A floor robot's front bumper slides on two 12 mm rods, and this cross member guides their rear ends; 120 are needed a year. Measured from the midpoint between the rods, their axes lie 100 mm to each side, and the steel frame sides have inner faces 158 mm to each side, with solid metal from 12 mm below to 19 mm above rod height. Each rod runs in a bought snap bush with a 20 mm flange, made for a 16 mm hole in a 4 mm panel, and a clip on the rod pulls on that bush with 18 N at rest; crash loads stop elsewhere. The front also carries a sensor distributor, 110 × 24 mm, centred, with M4 screws 48 mm to each side. A disc cover rises to 25 mm below rod height underneath, and the place is damp.

The bushes ask for a 4 mm panel, and a flat strip of that thickness is enough. I laser cut it from S235, 316 mm long to fit between the frame sides, where it is welded and then powder coated.

At 32 mm high it leaves 8 mm of steel above and below each 16 mm hole and seats the whole bush flange. Its lower edge is 16 mm below the rods, so the disc cover still clears it by 9 mm.

The weakest section is at a rod hole. Taking the ends as free, 18 N × 58 mm gives 1,044 N mm, and the 16 mm of steel left there has a section modulus of 43 mm³, so the stress is about 24 MPa. No fold is needed. The distributor's two M4 holes are tapped straight into the strip, which gives more than five threads and saves nuts behind it.

CAD program (CadQuery, mm):

```python
"""Bumper bridge. It guides the rear ends of the bumper's rods.

x = 0 is midway between the rods, and z = 0 is the floor, 126 below their axes. The front faces -y; the strip's rear face lies at y = -408.
"""

import cadquery as cq

SIDES = (-1, 1)
ROD_X = 100
ROD_Z = 126
BRIDGE_Y = -408
BRIDGE_Z = (110, 142)
SNAP_HOLE = 16
DISTRIBUTOR_SCREW = 48
FRAME_X = 158
FRAME_T = 4

DISTRIBUTOR_SCREWS = [(s * DISTRIBUTOR_SCREW, 0) for s in SIDES]
ROD_HOLES = [(s * ROD_X, 0) for s in SIDES]

result = (
    cq.Workplane("XZ", origin=(0, BRIDGE_Y, ROD_Z))
    .rect(2 * FRAME_X, BRIDGE_Z[1] - BRIDGE_Z[0])
    .pushPoints(ROD_HOLES)
    .circle(SNAP_HOLE / 2)
    .pushPoints(DISTRIBUTOR_SCREWS)
    .circle(4 / 2)
    .extrude(FRAME_T)
)
```
